Four of these carry the phases and neutral in each plug, 16 A apiece, so we need 800,000 a year.

With x from the plug's mouth, the pin is 5 mm in diameter (h11) and starts at x = 1, its axis 13.25 mm from the plug's. It passes a 5.2 mm hole in a plate that ends at x = 41.5 and must hold it against 30 N of pull. Behind that is a recess of 8.2 mm, 2.2 deep.

The core arrives from the rear, centred 8.3 mm from the plug's axis. A spring bar at x = 66.3 to 67 pulls it outward against your part with up to 50 N, while the spring's other leg rests on your outer side, 11.4 mm from the plug's axis. The spring's window is 3.8 mm wide. Your rear end stops in a slot 3.8 mm wide, 9.75 to 11.5 mm out, with its floor at x = 69. That floor takes 30 N on plugging in.

At 800,000 a year I want one chucking on an automatic lathe, so the pin is free-cutting brass, turned from bar, with its tongue milled and then nickel plated.

The collar is 8 mm across and 2 mm thick, and holds the pin behind the plate. The tongue is 3.6 × 1.6 mm and sits off-centre, to lie between core and spring. Its farthest corner is 3.9 mm from the pin's axis, just inside the collar's radius, so the bar need be no thicker than the collar.

Under the spring's bar, a groove 2 mm wide and 0.3 mm deep lets the core kink, which resists pulling out. It leaves 3.6 × 1.3 = 4.7 mm², so 16 A makes 3.4 A/mm² at the weakest section. The round pin has 19.6 mm².

The front edge has a 1 mm radius to enter the socket. Overall length is 68 mm.

CAD program (CadQuery, mm):

```python
"""Phase pin."""

import cadquery as cq

PIN_CIRCLE_R = 26.5 / 2
PHASE = (5, 8, 1)
TIP_R = 1
CARRIER_X = 41.5
COLLAR_L, TONGUE_W, TONGUE_IN, TONGUE_OUT, TONGUE_X = 2, 3.6, 9.8, 11.4, 69
KINK_X, KINK_W, KINK_DEPTH = 65.2, 2, 0.3  # groove across the tongue, into which the spring kinks the wire


def pin(d, collar_d, tip_x):
    """The origin is on the collar's front face."""
    shank = (
        cq.Workplane("YZ", origin=(tip_x - CARRIER_X, 0, 0))
        .circle(d / 2)
        .extrude(CARRIER_X - tip_x)
        .faces("<X")
        .edges()
        .fillet(TIP_R)
    )
    collar = cq.Workplane("YZ").circle(collar_d / 2).extrude(COLLAR_L)
    tongue = (
        cq.Workplane("YZ")
        .center(0, (TONGUE_IN + TONGUE_OUT) / 2 - PIN_CIRCLE_R)
        .rect(TONGUE_W, TONGUE_OUT - TONGUE_IN)
        .extrude(TONGUE_X - CARRIER_X)
    )
    groove = cq.Workplane("XY").box(KINK_W, TONGUE_W, 2 * KINK_DEPTH).translate(
        (KINK_X + KINK_W / 2 - CARRIER_X, 0, TONGUE_IN - PIN_CIRCLE_R)
    )
    return shank.union(collar).union(tongue).cut(groove)


result = pin(*PHASE)
```
